This part holds the samples in a 24-well cell culture plate, under a loose lid. Sizes are in mm from the footprint's centre at bench level; x runs lengthwise, z up.

- Footprint 127.76 × 85.48, ±0.25; gripper flange 7.62 high, at least 1.27 wide.
- Wells: 4 × 6, pitch 18.7, centred on x = −1.9. Lid rings above them reach down to z = 20.5; stay 0.5 clear.
- Lid skirt, inside: 124.6 × 82.2 at z = 13.3, closing 1° a side upwards; its +x, −y corner is cut 5.8 at 45°. Eight centring ribs inside it, at x = ±40.6 on the long sides and y = ±22.5 on the short ones, stand 0.2 proud at z = 19.5.
- Lid pads land at z = 19.5, on a 115 × 77.6 rectangle round the wells and at (60.4, 38.8) and (60.4, −34).
- Stacked, the foot surrounds a panel 124.5 × 82.2, 0.8 high, which the wells mustn't touch.
- Each well: 1.6 cm² of flat, clear floor; 2.8 ml; contact angle at most 45°.
- 50 N pinch on the long sides.
- 2,000,000 a year.

Clear floors and this volume point to injection-moulded medical polystyrene, with the floors plasma treated afterwards so that cells attach.

A well 15.4 mm across and 17 mm deep gives 1.79 cm² of flat floor and 3.29 ml. Its rim ends at z = 20, 0.5 mm under the rings. A solid block would be over 10 mm thick between four wells and would sink, so each well is a cup with its own thin wall, joined to the next by thin webs.

The foot is 1.4 mm thick and leaves 124.96 × 82.68 mm inside for the panel below. The wells' undersides are 1.8 mm up, so they clear that panel by 1 mm. Twelve struts carry a pinch from the long sides into the outer wells, and ten gussets brace the foot and wall.

The upper wall tapers 1° like the skirt, about 0.5 mm inside it and 0.3 mm inside its centring ribs, and has the matching bevel. A flat border at z = 19.5 takes the pads. Notches in the short sides of the foot keep the gate's scar off its locating faces.

The model, in CadQuery:

```python
"""Base."""

from math import radians, sqrt, tan
import cadquery as cq

WALL, FLOOR_T = 1.4, 1.2  # foot, upper wall and lid; well floors and deck
DRAFT, FINE_DRAFT, BEAD_DRAFT = 1, 0.6, 10
EDGE_R, STEP_R = 0.3, 0.6
LEAD_IN, MOUTH_ANGLE = 0.5, 30  # on the base's top edge, in the lid's skirt and in the well mouths
NOTCH_W = 31.6  # air notches in the short sides of lid and foot
NOTCH_H, NOTCH_ANGLE = 1.7, 60
FOOT_L = 127.76
FOOT_W = 85.48
FOOT_R = 1.8
FLANGE_H = 7.62
FLUTES, FLUTE_PITCH = 32, 1
FLUTE_D, FLUTE_DEPTH, FLUTE_H = 1, 0.15, 4  # a nest's spring rides on their crests
BODY_L, BODY_W, BODY_R, BODY_BEVEL = 123.8, 81.4, 1.8, 5.6
BORDER_Z, DECK_Z = 19.5, 19.2
DECK_MARGIN, DECK_R = 1, 1.2  # sunken deck, outside the well rims
GUSSET_T = 1.2  # gussets from the foot and wall to the deck, each between two wells
GUSSET_TIP, GUSSET_SLOPE = 2.5, 25  # where they run out, from the outer wells' centres
STRUT_T = 1  # struts from the long sides to the nearest wells
COLUMNS, ROWS, PITCH = 6, 4, 18.7
FIELD_X = -1.9  # leaves room for writing beside column 6
FLOOR_D = 15.4
RIM_D = 17.6  # outside, under the lid's rings
RIM_Z, WELL_DEPTH, FLOOR_R = 20, 17, 0.15
BRIDGE_T = 0.8  # thin webs between the cups, at their top
FLOOR_Z = RIM_Z - WELL_DEPTH
UNDER_Z, SOFFIT_Z = FLOOR_Z - FLOOR_T, DECK_Z - FLOOR_T
SPAN_L, SPAN_W = (COLUMNS - 1) * PITCH, (ROWS - 1) * PITCH
FIELD_L, FIELD_W = SPAN_L + RIM_D, SPAN_W + RIM_D


def lean(height, angle=DRAFT):
    """How far a drafted face moves sideways over a height."""
    return height * tan(radians(angle))


def hung(sketch, z, depth, angle=DRAFT):
    """A sketch that hangs from height z, under the middle of the well field, and narrows by its draft."""
    solid = cq.Workplane().placeSketch(sketch).extrude(depth, taper=angle)
    return solid.mirror("XY").translate((FIELD_X, 0, z))


def edges_at(body, z):
    """The edges that lie flat at height z."""
    return body.edges().filter(lambda e: abs(e.Center().z - z) < 0.01)


def rounded(length, width, radius):
    """A rounded rectangle."""
    return cq.Sketch().rect(length, width).vertices().fillet(radius)


def keyed(length, width, bevel, radius, inset=0):
    """A rounded rectangle with the corner beside well D6 bevelled."""
    return (
        cq.Sketch()
        .rect(length - 2 * inset, width - 2 * inset)
        .vertices(">X and <Y")
        .chamfer(bevel - (2 - sqrt(2)) * inset)
        .reset()
        .vertices()
        .fillet(radius)
    )


def notches(length=FOOT_L + WALL):
    """The room of the air notches through both short sides of a rim that stands on z = 0."""
    top_w = NOTCH_W - 2 * lean(NOTCH_H, 90 - NOTCH_ANGLE)
    return (
        cq.Workplane("YZ")
        .polyline([(-NOTCH_W / 2, 0), (NOTCH_W / 2, 0), (top_w / 2, NOTCH_H), (-top_w / 2, NOTCH_H)])
        .close()
        .extrude(length / 2, both=True)
    )


def well_room():
    """The inside of one well, standing on its floor."""
    mouth_r = FLOOR_D / 2 + lean(WELL_DEPTH - LEAD_IN)
    return (
        cq.Workplane("XZ")
        .polyline(
            [
                (0, 0),
                (FLOOR_D / 2, 0),
                (mouth_r, WELL_DEPTH - LEAD_IN),
                (mouth_r + lean(LEAD_IN, MOUTH_ANGLE), WELL_DEPTH),
                (0, WELL_DEPTH),
            ]
        )
        .close()
        .revolve(360, (0, 0), (0, 1))
        .faces("<Z")
        .edges()
        .fillet(FLOOR_R)
    )


def space_room():
    """The four-pointed space between the four middle cups and their bridges."""
    square = cq.Sketch().rect(PITCH - BRIDGE_T, PITCH - BRIDGE_T)
    cups = (
        cq.Workplane(origin=(FIELD_X, 0, FLOOR_Z))
        .rarray(PITCH, PITCH, 2, 2)
        .circle(RIM_D / 2 + lean(WELL_DEPTH, FINE_DRAFT))
        .extrude(WELL_DEPTH, taper=FINE_DRAFT)
    )
    space = hung(square, RIM_Z, WELL_DEPTH, FINE_DRAFT).cut(cups)
    return space.faces("<Z").edges("not %LINE").fillet(FLOOR_R)


def gussets():
    """Three behind each long side and two behind each short side, and the struts; all reach the wells' underside."""
    depth = SOFFIT_Z - UNDER_Z
    reach = GUSSET_TIP + lean(depth, GUSSET_SLOPE)
    across = cq.Sketch().rarray(2 * PITCH, 1, COLUMNS // 2, 1).rect(GUSSET_T, FOOT_W)
    along = cq.Sketch().push([(-FIELD_X, -PITCH), (-FIELD_X, PITCH)]).rect(FOOT_L, GUSSET_T)
    middle = (
        cq.Workplane(origin=(FIELD_X, 0, UNDER_Z))
        .rect(SPAN_L + 2 * reach, SPAN_W + 2 * reach)
        .extrude(depth, taper=GUSSET_SLOPE)
    )

    # A strut from each well of rows A and D to the wall beside it takes the grip
    struts = cq.Sketch().rarray(PITCH, 1, COLUMNS, 1).rect(STRUT_T, FOOT_W)
    return (
        hung(across, SOFFIT_Z, depth, FINE_DRAFT)
        .union(hung(along, SOFFIT_Z, depth, FINE_DRAFT))
        .cut(middle)
        .union(hung(struts, SOFFIT_Z, depth, FINE_DRAFT))
    )


def underside_room():
    """The hollow inside the foot and the upper wall, less the gussets."""
    step_z = FLANGE_H - WALL
    upper = (
        cq.Workplane(origin=(0, 0, step_z))
        .placeSketch(keyed(BODY_L, BODY_W, BODY_BEVEL, STEP_R + EDGE_R, WALL))
        .extrude(SOFFIT_Z - step_z, taper=DRAFT)
    )
    room = (
        cq.Workplane()
        .placeSketch(rounded(FOOT_L - 2 * WALL, FOOT_W - 2 * WALL, STEP_R + EDGE_R))
        .extrude(step_z, taper=FINE_DRAFT)
        .union(upper)
    )
    room = edges_at(room, step_z).fillet(STEP_R)
    room = edges_at(room, SOFFIT_Z).fillet(EDGE_R)
    return room.cut(gussets())


# Foot and upper wall
body = (
    cq.Workplane(origin=(0, 0, FLANGE_H))
    .placeSketch(keyed(BODY_L, BODY_W, BODY_BEVEL, BODY_R))
    .extrude(BORDER_Z - FLANGE_H, taper=DRAFT)
)
base = (
    cq.Workplane()
    .placeSketch(rounded(FOOT_L, FOOT_W, FOOT_R))
    .extrude(FLANGE_H, taper=FINE_DRAFT)
    .union(body)
)
base = edges_at(base, FLANGE_H).fillet(EDGE_R)
base = edges_at(base, BORDER_Z).fillet(LEAD_IN)

# Grip flutes in the long sides of the foot
flute = hung(cq.Sketch().circle(FLUTE_D / 2), FLANGE_H, FLUTE_H, FINE_DRAFT)
across = FOOT_W + FLUTE_D - 2 * (lean(FLANGE_H, FINE_DRAFT) + FLUTE_DEPTH)
base = base.cut(
    cq.Workplane(origin=(-FIELD_X, 0, 0))
    .rarray(FLUTE_PITCH, across, FLUTES, 2)
    .eachpoint(lambda loc: flute.val().moved(loc))
)

# Hollow underside and air notches
base = base.cut(underside_room()).cut(notches())

# Sunken deck
deck = rounded(FIELD_L + 2 * DECK_MARGIN, FIELD_W + 2 * DECK_MARGIN, DECK_R)
base = base.cut(hung(deck, BORDER_Z, BORDER_Z - DECK_Z, BEAD_DRAFT))

# Well block: rims above the deck, cups below it
cups = (
    cq.Sketch()
    .rarray(PITCH, PITCH, COLUMNS, ROWS)
    .circle(RIM_D / 2 + lean(RIM_Z - DECK_Z, FINE_DRAFT))
)
rims = (
    cq.Workplane(origin=(FIELD_X, 0, DECK_Z))
    .placeSketch(cups)
    .extrude(RIM_Z - DECK_Z, taper=FINE_DRAFT)
)
block = cq.Sketch().rect(SPAN_L + FLOOR_T, SPAN_W + FLOOR_T)
base = (
    base.union(rims)
    .union(hung(cups, DECK_Z, DECK_Z - UNDER_Z, FINE_DRAFT))
    .union(hung(block, DECK_Z, DECK_Z - UNDER_Z, FINE_DRAFT))
)

# Spaces between the wells, open from above; they leave each cup its own wall and a thin bridge to the next
space = space_room()
base = base.cut(
    cq.Workplane()
    .rarray(PITCH, PITCH, COLUMNS - 1, ROWS - 1)
    .eachpoint(lambda loc: space.val().moved(loc))
)

# Wells
well = well_room()
base = base.cut(
    cq.Workplane(origin=(FIELD_X, 0, FLOOR_Z))
    .rarray(PITCH, PITCH, COLUMNS, ROWS)
    .eachpoint(lambda loc: well.val().moved(loc))
)

result = base
```
